Chains turn the leg at a powered hip. On each side of the hip arm, a wheel takes the pull of two 25H roller chains (6.35 mm pitch, 2.3 mm pins, 5.2 mm between the outer plates), which wind on in opposite directions.

- A pull of 1.27 kN must give at least 43 N m.
- The arm has a flat face with a boss of 28 mm diameter, 8 mm high, beyond which a bearing begins. The chains' middle plane lies 5 mm above the face.
- A guard leaves a radius of 38 mm; the chain itself is 5.9 mm high.
- Seen from the pivot, with the screw's side as 0 degrees, the chains meet the wheel at 0 and at 113 degrees. The arm's centre line swings from -52 to -207 degrees. Neither chain may pull free of the wheel.
- The chains end here, and must be replaceable.
- 400 wheels a year, one shape for both sides and both legs.

Torque and guard leave one tooth count. With 33 teeth the pitch radius is 33.4 mm and gives 42.4 N m, too little. With 35 the chain would reach 38.4 mm and touch the guard. With 34 it is 34.4 mm: 43.7 N m, and 37.4 mm over the chain.

The wheel is milled from 7075 plate and hard-anodised against wear. The roller seats have a radius of 1.7 mm, so a 3 mm cutter makes them.

Both chains are pinned to a lug, 5 mm thick, that fits between their plates. Its 2.4 mm holes lie 3.5 pitches to each side of the arm's line, or 37 degrees. At the ends of the swing both pins are then still past the points where the chains meet the wheel, by 15 and 3 degrees. A pin presses on its hole with 1,270 / (2.3 x 5) = 110 MPa.

A 28 mm bore centres the wheel on the boss, and three countersunk M5 screws hold it. It is 7.5 mm thick and stays below the bearing. Two curved windows save weight.

The part in FreeCAD (millimetres):

```python
"""Hip sprocket. Both chains lie in its teeth, and are pinned to the ends of its lug.

z = 0 is the arm's middle plane, 7 mm below the face that the wheel lies on; the arm's line points to -y."""

import FreeCAD as App
import Part
from FreeCAD import Vector
from math import cos, degrees, pi, radians, sin

CLEAR = {3: 3.4, 4: 4.5, 5: 5.5, 6: 6.6, 8: 9}  # ISO 273, medium
LEAD_IN = 0.4
SHOULDER_D = 28
CHAIN_PITCH = 6.35
CHAIN_H = 5.9
ROLLER_D = 3.3
INNER_LINK_W = 5
SPROCKET_TEETH, TOOTH_W, TOOTH_H, CHAIN_Y, ARM_HALF = 34, 2.9, 1.5, 12, 7
SPROCKET_R = CHAIN_PITCH / 2 / sin(pi / SPROCKET_TEETH)
ANCHOR_ANGLE = 3.5 * 360 / SPROCKET_TEETH
ANCHOR_HOLE = 2.4
SPROCKET_HUB_D = 61
SPROCKET_BOLT_R = 22


def polar(r, angle, about=Vector(0, 0, 0)):
    return about + Vector(r * cos(radians(angle)), r * sin(radians(angle)), 0)


def line(start, end):
    return Part.LineSegment(start, end).toShape()


def arc(start, middle, end):
    return Part.Arc(start, middle, end).toShape()


def arc_slot(about, r, start, end, width):
    h, middle = width / 2, (start + end) / 2
    return Part.Face(Part.Wire([
        arc(polar(r + h, start, about), polar(r + h, middle, about), polar(r + h, end, about)),
        arc(polar(r + h, end, about), polar(h, end + 90, polar(r, end, about)), polar(r - h, end, about)),
        arc(polar(r - h, end, about), polar(r - h, middle, about), polar(r - h, start, about)),
        arc(polar(r - h, start, about), polar(h, start - 90, polar(r, start, about)), polar(r + h, start, about)),
    ]))


def pad(face, start, end):
    """Extrudes a sketch along z."""
    return face.translated(Vector(0, 0, start)).extrude(Vector(0, 0, end - start))


def drill(spots, d, start, end):
    return [Part.makeCylinder(d / 2, abs(end - start), p + Vector(0, 0, min(start, end))) for p in spots]


def sink(spots, d, hole, face, way):
    """A 90 degree mouth of diameter d on a face that looks that way along the axis."""
    return [Part.makeCone(d / 2, hole / 2, (d - hole) / 2, p + Vector(0, 0, face), Vector(0, 0, -way)) for p in spots]


def countersunk(spots, m, face, end):
    return drill(spots, CLEAR[m], face, end) + sink(spots, 2.24 * m, CLEAR[m], face, 1 if face > end else -1)  # ISO 10642


def seat(point, d, face, end):
    """A fitted bore with a lead-in."""
    return drill([point], d, face, end) + sink([point], d + 2 * LEAD_IN, d, face, 1 if face > end else -1)


SPROCKET_SCREWS = [polar(SPROCKET_BOLT_R, 90 + 120 * k) for k in range(3)]
ANCHORS = [polar(SPROCKET_R, -90 + way * ANCHOR_ANGLE) for way in (-1, 1)]
SPROCKET_OUT = CHAIN_Y + INNER_LINK_W / 2


def chain_wheel(r, teeth, first=0):
    """Stub teeth for the roller chain, with a roller's seat at the first angle."""
    seat_r, edges = ROLLER_D / 2 + 0.06, []
    tip = 180 / teeth - degrees(0.7 / r)
    for angle in (first + 360 * k / teeth for k in range(teeth)):
        roller = polar(r, angle)
        seat_start, seat_end = polar(seat_r, angle - 115, roller), polar(seat_r, angle + 115, roller)
        tooth_start = polar(r + TOOTH_H, angle + tip)
        edges += [line(polar(r + TOOTH_H, angle - tip), seat_start),
                  arc(seat_start, polar(seat_r, angle + 180, roller), seat_end),
                  line(seat_end, tooth_start),
                  line(tooth_start, polar(r + TOOTH_H, angle + 360 / teeth - tip))]
    return Part.Face(Part.Wire(edges))


def hub_windows():
    return [arc_slot(Vector(0, 0, 0), SPROCKET_BOLT_R, middle - 26, middle + 26, 11) for middle in (30, 150)]


reach, tip = ANCHOR_ANGLE + degrees(CHAIN_H / 2 / SPROCKET_R), SPROCKET_R + CHAIN_H / 2
lug_start, lug_end = polar(tip, -90 - reach), polar(tip, -90 + reach)
lug = Part.Face(Part.Wire([line(Vector(0, 0, 0), lug_start),
                           arc(lug_start, polar(tip, -90), lug_end),
                           line(lug_end, Vector(0, 0, 0))]))

part = Part.makeCylinder(SPROCKET_HUB_D / 2, SPROCKET_OUT - ARM_HALF, Vector(0, 0, ARM_HALF))
part = part.multiFuse([
    pad(chain_wheel(SPROCKET_R, SPROCKET_TEETH, ANCHOR_ANGLE - 90), CHAIN_Y - TOOTH_W / 2, CHAIN_Y + TOOTH_W / 2),
    pad(lug, SPROCKET_OUT - INNER_LINK_W, SPROCKET_OUT),
]).removeSplitter()

cuts = seat(Vector(0, 0, 0), SHOULDER_D, ARM_HALF, SPROCKET_OUT)
cuts += [pad(window, ARM_HALF, SPROCKET_OUT) for window in hub_windows()]
cuts += countersunk(SPROCKET_SCREWS, 5, SPROCKET_OUT, ARM_HALF)
cuts += drill(ANCHORS, ANCHOR_HOLE, ARM_HALF, SPROCKET_OUT)

result = part.cut(cuts).removeSplitter()
Part.show(result)
```
